A depth camera looks out through the front of a robot's lower shell. It needs a window that keeps out splashes and makes the camera hard to see, but passes both visible and infrared light.

The seat in the shell is given:
- a recess 84 mm wide and 17 mm high with fully round ends, 1.5 mm deep, its floor flat;
- inside it a clear opening of 79 x 12 mm;
- the recess leans back 16 degrees from upright, while its sides run horizontally, as the mould's slide draws.

The outside should lie flush with the shell and be easy to wipe. There is no load beyond a cleaning cloth. We build 2,000 robots a year, with one window each.

The floor of the recess is flat, so a flat pane is enough. I laser-cut it from smoked acrylic sheet 1.5 mm thick, which brings it flush but for the thickness of its bond. The tint hides the camera and still lets it see. A simple outline at 2,000 a year needs no tool.

In width the pane has 0.4 mm of play: 83.6 mm in 84. In height it needs more. The sides of the recess run horizontally past a pane that leans 16 degrees, which costs 1.5 x tan 16 = 0.4 mm of the opening. I therefore make it 15.6 mm high: centred in the mouth of the recess it has 0.7 mm above and below, and 0.3 mm is left at its lower rear edge. The ends are full half-rounds, like the recess, and leave no corner to catch a cloth.

The ledge round the clear opening is about 2.5 mm wide. It carries the bond, so the pane needs no holes or frame. The pane covers 1.4 mm of the ledge above the opening, 2.2 mm below it and 2.3 mm at the ends, which is enough against a cloth. As the pane alone fills the recess, the bond must be thin: a tape of 0.1 mm leaves it 0.1 mm proud.

The part in CadQuery (millimetres):

```python
"""Base window."""

import cadquery as cq

GAP = 0.4  # play of the pane in its recess, both sides together
PANE = 1.5  # thickness of the pane, and depth of its recess
EYE_SIZE = (84, 17)

size = (EYE_SIZE[0], EYE_SIZE[1] - 1)
play = GAP

# the round corners take the whole height, so the pane is a slot
result = (
    cq.Workplane("XY")
    .slot2D(size[0] - play, size[1] - play)
    .extrude(-PANE)
)
```
